Two battery packs, 0.8 kg each, lie side by side on a sheet floor and are slid in from the rear. Something must stop them at the front.

Datum: front ends of the packs x = 0, x aft; top of the floor z = 0. Together the packs are 120 mm wide and reach from z = 5 to 45. Their rear ends bear on a fixed bar. A foam strip, 100 × 16 × 5 mm, goes between the stop and the packs and should be squeezed by 1.5 mm, to take up play. The floor is 2.5 mm thick, with two 4.5 mm holes at x = -21.5, 35 mm either side of the centreline. A disc closes the space at x = -44. For a knock on the vehicle's nose, allow ten times the packs' weight, about 160 N. Dry air; one a year.

The load is a push against a low wall, which a plain angle handles. It is laser-cut from 2.5 mm 5052 and bent once.

The upright's face stands at x = -3.5, so the 5 mm foam is squeezed to 3.5 mm. It is 100 mm wide, like the strip, and bears on both packs. At 26 mm high it carries the strip at its top edge, from z = 10 to 26, up to the middle of the packs' height.

The foot points forward, to the holes in the floor. It is 26 mm long and ends at x = -29.5, well short of the disc. Its two 4.5 mm holes lie 18 mm from the face.

In a knock, 160 N acts 18 mm up, about 17 mm above the middle of the foot's sheet. At the screw holes that makes 160 × 17/(91 × 2.5²/6) = 29 MPa, far below the sheet's yield.

CAD program (build123d, mm):

```python
"""Battery stop. An angle ahead of the batteries; the origin is under the outer face of its upright, at x = -3.5, z = 0 of the brief. Here x runs to starboard, y forward and z up."""

from build123d import *

CLEAR = {3: 3.4, 4: 4.5, 5: 5.5, 6: 6.6, 10: 10.2, 16: 16.2}  # clearance holes
SIDES = (-1, 1)  # port, starboard
SHELF_T = 2.5
BUFFER = (100, 16, 5)
STOP_LEG = 26
STOP_HOLES = (18, 70)


def bend_section(radius, thickness, along, up):
    """A right-angled bend: the outer corner at the origin, legs along +x and +y."""
    outer = radius + thickness
    with BuildSketch() as section:
        with BuildLine():
            Polyline((outer, 0), (along, 0), (along, thickness), (outer, thickness)) if along > outer else Line((outer, 0), (outer, thickness))
            RadiusArc((outer, thickness), (thickness, outer), radius)
            Polyline((thickness, outer), (thickness, up), (0, up), (0, outer)) if up > outer else Line((thickness, outer), (0, outer))
            RadiusArc((0, outer), (outer, 0), -outer)
        make_face()
    return section.sketch


UP = (Align.CENTER, Align.CENTER, Align.MIN)
CUT = Mode.SUBTRACT

with BuildPart() as stop:
    extrude(Plane.YZ * bend_section(SHELF_T, SHELF_T, STOP_LEG, STOP_LEG), amount=BUFFER[0] / 2, both=True)
    with Locations(*[(s * STOP_HOLES[1] / 2, STOP_HOLES[0]) for s in SIDES]):
        Cylinder(CLEAR[4] / 2, SHELF_T, align=UP, mode=CUT)

result = stop.part
```
